The toy robot's chest becomes the nose of a tank. This piece is its left bonnet and fender, with one headlamp; 200,000 a year. Datum: x from the centre, y backward, z from the ground, mm.
- Frame deck below: top at z 170.9. Two 2.3 mm screws come up through it at x 28.9, y 12 and 26.
- Frame bulkhead: y 5 to 6.8, out to x 46.4, top z 171. Cover it from above.
- A wall beside the folding head ends at x 18.4. Stay outboard of it.
- The chest's front shell has its top at z 174 inboard of x 27.7, and under the lamp at z 159.6, falling to 159.4 at the front.
- Lens: 15.24 × 9.44 for a window of 15.4 × 9.6, corners 3.4, centred at x 37.8, y −13.8, z 167, cemented from behind. Its face leans back 0.37 per mm of height.

Screws must not show. Expect drops and handling.

The fender is a hood over the frame, so I mould it in ABS with 1.6 mm walls, open below. The lamp window faces forward and is the one feature that needs a slide.

Two posts, 4.8 mm thick at the top, hang from the bonnet down to the frame deck. The screws enter them from below and stay out of sight.

The lower edge follows what lies under it. It starts at z 159.8, 0.2 to 0.4 mm above the lamp pod, rises just behind the bulkhead, which the side wall passes 0.6 mm outboard, and runs inboard as a strip 0.2 mm above the shell's top. The strip ends at x 18.8, 0.4 mm from the wall beside the head.

A narrow tail runs back to y 55.8. It is only 5.6 mm wide and unsupported, so a 1.6 mm rib under the bonnet continues into it. The searchlight is hollowed from below, which avoids a thick lump that would sink. The tail is still such a lump: it is solid, about 4 mm thick and more at its end, against 1.6 mm walls. The posts, solid above z 179, and the rib, as thick as the bonnet, will mark the bonnet's top too. Before the mould is made, core the tail from below, 2.4 mm wide, to leave 1.6 mm walls; run the posts' screw holes up to z 182 (front) and 186 (rear); and split the rib into two of 0.9 mm, in line with the tail's side walls. Hatches and studs are low relief along the draw.

The inside corners are drawn sharp, and a drop can crack them there. They must be rounded before the mould is made: 0.5 mm at the roots of the posts, ribs and tail, 0.8 mm between walls.

The part in build123d (millimetres):

```python
"""Left fender."""

import math
from functools import cache
from build123d import *

WALL = 1.6
DRAFT = 0.6  # least draft, degrees
SHUT_OFF = 4  # lean, in degrees, of the edge behind the lamp, where the mould's halves shut on each other
BOSS = 4.6
PILOT = 1.8


def along(start, distance, degrees):
    return start[0] + distance * math.cos(math.radians(degrees)), start[1] + distance * math.sin(math.radians(degrees))


def heading(a, b):
    return math.degrees(math.atan2(b[1] - a[1], b[0] - a[0]))


BULKHEAD = 5
FRAME_TOP = 171
SHELL_TOP = 174
LAMP_FOOT = 159.6
FENDER_SCREWS = [(28.9, 12), (28.9, 26)]
LAMP_LENS, LAMP_AT, LAMP_SLOPE = (15.4, 9.6, 3.4), (37.8, -13.8, 167), 0.37


def station(axis, at):
    """The sketch plane square to an axis: it shows (y, z) across x, (x, z) across y and (x, y) across z."""
    return {"x": Plane.YZ.offset(at), "y": Plane.XZ.offset(-at), "z": Plane.XY.offset(at)}[axis]


def sketch(plane, outline):
    """A closed outline of corners (u, v) or (u, v, radius)."""
    with BuildSketch(plane) as drawn:
        Polygon(*[corner[:2] for corner in outline], align=None)
        for u, v, radius in [corner for corner in outline if len(corner) > 2]:
            fillet(drawn.vertices().sort_by_distance((u, v, 0))[0], radius)
    return drawn.sketch


def drawn_out(face, axis, start, end, taper):
    """Extrudes a sketch from start to end; its sides lean in by taper degrees."""
    way = Vector(*[(end > start) * 2 - 1 if a == axis else 0 for a in "xyz"])
    solid = extrude(face, abs(end - start), dir=way, mode=Mode.PRIVATE).solid()
    if not taper:
        return solid
    sides = [f for f in solid.faces() if abs(f.normal_at().dot(way)) < 0.5]
    return solid.draft(sides, Plane(station(axis, start).origin, z_dir=way), taper)


def pad(axis, outline, start, end, taper=DRAFT):
    return drawn_out(sketch(station(axis, start), outline), axis, start, end, taper)


def bar(axis, u0, u1, v0, v1, start, end, taper=DRAFT):
    return pad(axis, [(u0, v0), (u1, v0), (u1, v1), (u0, v1)], start, end, taper)


def post(axis, at, diameter, start, end, taper=DRAFT):
    plane = station(axis, start)
    way = [(end > start) * 2 - 1 if a == axis else 0 for a in "xyz"]
    base, length = Plane(plane.from_local_coords(tuple(at)), x_dir=plane.x_dir, z_dir=way), abs(end - start)
    if not taper:
        return Solid.make_cylinder(diameter / 2, length, base)
    return Solid.make_cone(diameter / 2, diameter / 2 - length * math.tan(math.radians(taper)), length, base)


def hole(axis, at, diameter, start, end):
    return post(axis, at, diameter, start, end, 0)


def pilot(axis, at, mouth, floor):
    """The drafted hole for a thread-forming screw."""
    return post(axis, at, PILOT + 0.06, mouth, floor)


def through(axis, outline):
    """An outline drawn right through the work, to trim a pad to its profile."""
    return pad(axis, outline, -250, 250, 0)


def turned(plane, outline):
    """Revolves (radius, height) corners about the plane's z axis."""
    section = sketch(Plane(plane.origin, x_dir=plane.x_dir, z_dir=-plane.y_dir), outline)
    return revolve(section, Axis(plane.origin, plane.z_dir), mode=Mode.PRIVATE).solid()


def common(a, b):
    return a.intersect(b).solids()[0]


def cut(*tools):
    add(list(tools), mode=Mode.SUBTRACT)


def join(*solids):
    add(list(solids))


def inset(outline, gap):
    """The outline moved inward by gap."""
    ring = list(zip(outline[-1:] + outline[:-1], outline, outline[1:] + outline[:1]))
    turn = math.copysign(1, sum(b[0] * c[1] - c[0] * b[1] for _, b, c in ring))
    moved = []
    for a, b, c in ring:
        (p, q), (r, s) = along((0, 0), turn, heading(a, b) + 90), along((0, 0), turn, heading(b, c) + 90)
        mitre, convex = gap / (1 + p * r + q * s), math.copysign(1, turn * (p * s - q * r))
        moved.append((b[0] + (p + r) * mitre, b[1] + (q + s) * mitre, *[radius - convex * gap for radius in b[2:] if radius - convex * gap > 0.3]))
    return moved


def laid(outline, at, degrees=0):
    """The outline turned about its origin and moved to at."""
    return [(*along(along(at, p[0], degrees), p[1], degrees + 90), *p[2:]) for p in outline]


def oblong(width, height, corner=0, at=(0, 0), degrees=0):
    return laid([(u * width / 2, v * height / 2, *[corner] * (corner > 0)) for u, v in ((-1, -1), (1, -1), (1, 1), (-1, 1))], at, degrees)


def stroke(a, b, width):
    return oblong(math.dist(a, b), width, 0, ((a[0] + b[0]) / 2, (a[1] + b[1]) / 2), heading(a, b))


def relief(outline, face, height, axis="z"):
    """A low pad along the draw on a sloping face, given as a plane."""
    way = Vector(*[a == axis for a in "xyz"])
    flat = station(axis, 0)
    corners = [face.to_local_coords(p - way * (p - face.origin).dot(face.z_dir) / way.dot(face.z_dir)) for p in (flat.from_local_coords(c[:2]) for c in outline)]
    root = sketch(face, [(p.X, p.Y, *c[2:]) for p, c in zip(corners, outline)])
    way *= math.copysign(1, way.dot(face.z_dir) * height)
    return extrude(root.moved(Location(way * -0.3)), abs(height) + 0.3, dir=way, mode=Mode.PRIVATE).solid()


def slope(a, b):
    """The plane through two (y, z) points that holds the x direction; it faces left of the way from a to b."""
    return Plane((0, *a), x_dir=(1, 0, 0), z_dir=(0, *along((0, 0), 1, heading(a, b) + 90)))


def frame_deck(y):
    """Top and underside of the frame's deck, which thins toward the back by its draft."""
    lean = (y - BULKHEAD) * math.tan(math.radians(DRAFT))
    return FRAME_TOP - lean, FRAME_TOP - 2.2 + lean


BONNET = [(-11, 174.6), (6, 182), (27, 188.3)]
FENDER_FOOT, FENDER_SHELF, FENDER_HEEL = LAMP_FOOT + 0.2, SHELL_TOP + 0.2, 6.8
FENDER_ARCH = [(FENDER_HEEL + (z - FENDER_FOOT) * math.tan(math.radians(SHUT_OFF)), z) for z in (150, 177)] + [(26, 183), (32, 183)]
FENDER_RISE = [(8.6, FENDER_SHELF), (21.6, 183)]
FENDER_TAIL = [(35, 181.4), (51.4, 175.8), (51.8, 173.8), (55.8, 173.8)]


def lamp_face(z):
    return LAMP_AT[1] + (z - LAMP_AT[2]) * LAMP_SLOPE, z


@cache
def make_left_fender():
    foot, shelf = FENDER_FOOT, FENDER_SHELF
    plan = [(25, -20), (48.8, -20), (48.8, 27), (45, 32), (25, 32)]
    side = [lamp_face(150), lamp_face(174.6), *BONNET[1:], (36, 186), (36, 150)]
    front = [(20, 150), (49.6, 150), (49.6, 171), (44.6, 190), (20, 190)]
    shell = lambda gap: common(common(pad("z", inset(plan, gap), foot, 190, 1), through("x", inset(side, gap))), through("y", inset(front, gap)))
    strip = [(-3.4, shelf), (-2.6, shelf + WALL), (8, shelf + WALL), (21, 184.6), (29, 184.6), (29, 183), *FENDER_RISE[::-1]]
    tail = [(29, 183.4), (29, 187), (36, 185.2), (55.4, 178.6), *FENDER_TAIL[::-1]]
    nose, top = slope(*BONNET[:2]), slope(*BONNET[1:])
    with BuildPart() as fender:
        join(shell(0))
        cut(shell(WALL), pad("x", [*FENDER_ARCH, (40, 150)], 10, 60, 0), bar("z", 20, 28.2, -25, 9, foot, shelf))
        cut(pad("x", [(7, 170), (7, shelf), *FENDER_RISE, (21.6, 170)], 20, 28, 0))
        join(common(bar("z", 18.8, 26.2, -5, 30, shelf, 186), through("x", strip)), common(bar("z", 25.3, 26.9, 7, 22, shelf, 187), through("x", [(7, shelf), *FENDER_RISE, (21.6, 185.6), (7, 181)])),
             common(bar("z", 36.4, 42, 30.6, 58, 173, 188), through("x", tail)),
             pad("x", [(FENDER_HEEL, foot), (-15.6, foot), (-15, foot + 1.2), (-3, foot + 2.6), (FENDER_HEEL + 0.1, foot + 1.4)], 48, 49.8, 0))  # strip, tail and wheel arch
        # searchlight, hatches, studs and a seam
        dome = Plane((37.5, -3, 177.6))
        hood = turned(Plane((37.5, -1.4, 178.2), z_dir=(0, 1, 0)), [(0, -1.2), (6.8, -0.6), (6.8, 0.6), (0, 1.2)])
        join(turned(dome, [(0, -2.6), (5, -2.6), (4.9, 6.2, 4.7), (0, 6.2)]).cut(shell(WALL)), common(hood, bar("z", 28, 47, -5, 2, 178.3, 190, 0)),
             relief(oblong(6, 5.6, 0, (32.4, 18.2)), top, 0.7), relief(oblong(4.2, 5.6, 0, (41.2, 18.6)), top, 0.7), relief(oblong(3.8, 2.2, 0, (32, 8.4)), top, 0.6),
             *[relief(oblong(2, 1.8, 0, (x, -9.6)), nose, 0.8) for x in (34.4, 37.8, 41.2)], *[relief(oblong(1, 3, 0, (x, -9.2)), nose, 0.4) for x in (31.4, 44.2)],
             relief(stroke((45.8, 7), (44.5, 24), 1), top, 0.3), hole("z", (22.4, 3.4), 2.2, shelf + 1, shelf + WALL + 0.7))
        cut(turned(dome, [(0, -4), (3.4, -4), (3.3, 4.6, 3.1), (0, 4.6)]), relief(oblong(30, 0.7, 0, (37, 4.6)), nose, -0.35), pad("y", oblong(*LAMP_LENS, LAMP_AT[::2]), -20, -9, 0))
        join(*[post("z", (x, y), BOSS + 0.2, 182.95 + 0.3 * (y - 12), frame_deck(y)[0]) for x, y in FENDER_SCREWS],
             common(bar("z", 39, 40.6, 10, 40, 188, 180), through("x", [(9, 179), (9, 182), (27, 187.4), (41, 182), (41, 179)])))  # with a rib to the tail
        cut(*[pilot("z", (x, y), frame_deck(y)[0], 179) for x, y in FENDER_SCREWS])
    return fender.part


result = make_left_fender()
```
